Please design the seal between a gear motor's terminal box and its lid. With the plug connected, the box must meet IP54 in packing halls with dust, splashes and up to 40 °C. Traces of gear oil can reach the joint.

Measure from the middle of the box. The box rim is flat, 102 x 104 mm outside, round an opening of 91 x 92.5 mm. The lid above it is 97 x 99 mm with 6 mm corners, and the seal should not show beyond it. Four round metal pads, 7.6 mm across, stand 1.5 mm above the rim on posts in the opening's corners, at ±42 and ±43 mm. The lid's M5 screws pull it down onto them, so the closed gap is always 1.5 mm. The pads also earth the lid and must touch bare metal.

Fitters open the lid to change the motor between 400 and 230 V, then close it on the same seal. Yearly need: 20,000.

A flat frame is enough here, because the pads fix the gap whatever the screw torque. It is cut on a steel-rule die from 2 mm NBR sheet, which stands gear oil. Squeezed to 1.5 mm, it is compressed by 25 %, so it can spring back when the lid is opened.

The rubber is soft, 40 Shore A. With a modulus of about 1.7 MPa, 1.7 x 0.25 x 900 mm² of rim gives roughly 0.4 kN, or 100 N a screw, which is light work for M5.

The outline follows the lid 0.7 mm inside its edge, at 95.6 x 97.6 mm with 5.3 mm corners. The 90 x 92 mm window leaves a strip 2.8 mm wide along the sides, of which at least 2.3 mm bears on the rim. The window's corners have a 30 mm radius. With tight corners the pad holes would break into the window; now 3.9 mm of rubber remains inside them and 1.5 mm outside. The holes are 8.6 mm, so the pads pass through with 0.5 mm to spare all round.

The room there and at the lid's edge is for the rubber's bulge. Squeezed rubber keeps its volume: a strip 3 mm wide that gets 0.5 mm thinner pushes each edge out by about 3 x 0.5 / (2 x 1.5) = 0.5 mm. Cut to the lid's full 97 x 99 mm, the seal would show that far beyond the lid, and with 7.8 mm holes, only 0.1 mm clear of the pads, it could be caught under the lid and spoil the earth contact. The narrower strip moves by about 0.4 mm, which the 0.7 mm at the lid's edge and the 0.5 mm round the pads take up.

The frame is glued to the lid, centred on the screw holes, with no glue where the pads touch. Loose, it could slide 0.5 mm before it met the pads, and would then show by about 0.2 mm.

CAD program (build123d, mm):

```python
"""Lid gasket."""

from build123d import *

LID_SIZE = (97, 99)
GASKET = 2
LID_PAD = 7.6
LID_HOLES = [(u, v) for u in (-42, 42) for v in (-43, 43)]
EDGE_ROOM, PAD_ROOM = 0.7, 0.5  # for the squeezed rubber's bulge, inside the lid's edge and round the pads
LID_GASKET = (GASKET, (*[size - 2 * EDGE_ROOM for size in LID_SIZE], 6 - EDGE_ROOM, 0), (90, 92, 30, 0),
              [(*p, LID_PAD + 2 * PAD_ROOM) for p in LID_HOLES])


def frame_plate(thickness, outline, window, holes):
    with BuildPart() as plate:
        with BuildSketch():
            RectangleRounded(*outline[:3])
            with Locations((window[3], 0)):
                RectangleRounded(*window[:3], mode=Mode.SUBTRACT)
            for x, y, d in holes:
                with Locations((x, y)):
                    Circle(d / 2, mode=Mode.SUBTRACT)
        extrude(amount=thickness)
    return plate.part


result = frame_plate(*LID_GASKET)
```
